Design the driven pulley on a hollow reducer that rolls a robot's forearm. Its motor pulley has 20 teeth and must be geared down 1.6:1 by an HTD 5M belt, 9 wide.

Zero is the end face of the reducer's input shaft; count positive away from the reducer. The shaft is 42 outside and 29 inside, and free for 5 mm behind that face, with six M3 threads, 5 deep, on a 35.5 circle. The belt's middle runs at +10. A cable liner, 26 in diameter, passes through the shaft and the pulley and stands still or turns slowly. A plastic guard crosses in front at +23 and reaches round the pulley, 31 from its axis at the nearest. The motor's pulley keeps the belt from drifting outward; yours must stop it toward the reducer.

Peak torque 6 N m, up to 1,900 rpm, dry, indoors under a cover. 300 a year.

1.6 × 20 gives 32 teeth, so the outside is 49.8 mm. At 6 N m the belt pulls with 6 / 0.0255 = 235 N, little enough for 6061 aluminium, which is light to spin up. It is turned, and the grooves are milled.

The toothed face is 11.5 wide for the 9 mm belt. One flange, 55.8 across, stands on the reducer's side. Behind it a 48 mm hub reaches 3 mm over the shaft, with a 42 mm recess that centres the pulley; the shaft's 6.5 mm wall needs no keyway.

Six M3 × 20 clamp it from the front through 15.5 mm of metal, which leaves 4.5 mm in the threads. Their heads end at +18.5, short of the guard. The bore is 29, like the shaft's, and clears the liner by 1.5 mm all round.

The part in CadQuery (millimetres):

```python
"""J4 input pulley, for the reducer that rolls the forearm.
The end face of the reducer's shaft is z = 121.5, and z runs toward the reducer: the brief's +10 is z = 111.5."""

import math
import cadquery as cq

CLEAR = {3: 3.4}  # ISO 273 medium
J4_INPUT = 121.5
J4_BORE = 29
J4_IN_D = 42
J4_IN_PCD = 35.5
J4_PULLEY_FROM = 106
J4_PULLEY_HUB = 48
J4_PULLEY_PILOT = 3
BELT_PITCH = 5
BELT_LINE = 0.57
GROOVE_R = 1.6
GROOVE_DEPTH = 2.2
PULLEY_FACE, PULLEY_FLANGE, PULLEY_LIP = 11.5, 1.5, 3
J4_BELT = (45, 20, 32)


def pulley_d(teeth):
    return round(teeth * BELT_PITCH / math.pi - 2 * BELT_LINE, 2)


J4_FLANGE_END = J4_PULLEY_FROM + PULLEY_FACE + PULLEY_FLANGE
PULLEY_LEAD = 0.3

teeth = J4_BELT[2]
pulley_r = pulley_d(teeth) / 2
flange_r = pulley_r + PULLEY_LIP
hub_r = J4_PULLEY_HUB / 2
bore_r = J4_BORE / 2
pilot_r = J4_IN_D / 2
face_end = J4_PULLEY_FROM + PULLEY_FACE
hub_end = J4_INPUT + J4_PULLEY_PILOT

# Corners (radius, z), with a chamfer on each edge that stands out
profile = [
    (pulley_r - PULLEY_LEAD, J4_PULLEY_FROM),
    (pulley_r, J4_PULLEY_FROM + PULLEY_LEAD),
    (pulley_r, face_end),
    (flange_r - PULLEY_LEAD, face_end),
    (flange_r, face_end + PULLEY_LEAD),
    (flange_r, J4_FLANGE_END - PULLEY_LEAD),
    (flange_r - PULLEY_LEAD, J4_FLANGE_END),
    (hub_r, J4_FLANGE_END),
    (hub_r, hub_end - PULLEY_LEAD),
    (hub_r - PULLEY_LEAD, hub_end),
    (pilot_r + PULLEY_LEAD, hub_end),
    (pilot_r, hub_end - PULLEY_LEAD),
    (pilot_r, J4_INPUT),
    (bore_r + PULLEY_LEAD, J4_INPUT),
    (bore_r, J4_INPUT - PULLEY_LEAD),
    (bore_r, J4_PULLEY_FROM + PULLEY_LEAD),
    (bore_r + PULLEY_LEAD, J4_PULLEY_FROM),
]
wheel = cq.Workplane("XZ").polyline(profile).close().revolve(360, (0, 0, 0), (0, 1, 0))

# The grooves; one lies on +x
grooves = (
    cq.Workplane("XY", origin=(0, 0, J4_PULLEY_FROM))
    .polarArray(pulley_r - GROOVE_DEPTH + 2, 0, 360, teeth)
    .slot2D(4, 2 * GROOVE_R)
    .extrude(PULLEY_FACE)
)

holes = (
    cq.Workplane("XY", origin=(0, 0, J4_PULLEY_FROM))
    .polarArray(J4_IN_PCD / 2, 0, 360, 6)
    .circle(CLEAR[3] / 2)
    .extrude(J4_INPUT - J4_PULLEY_FROM)
)

result = wheel.cut(grooves).cut(holes)
```
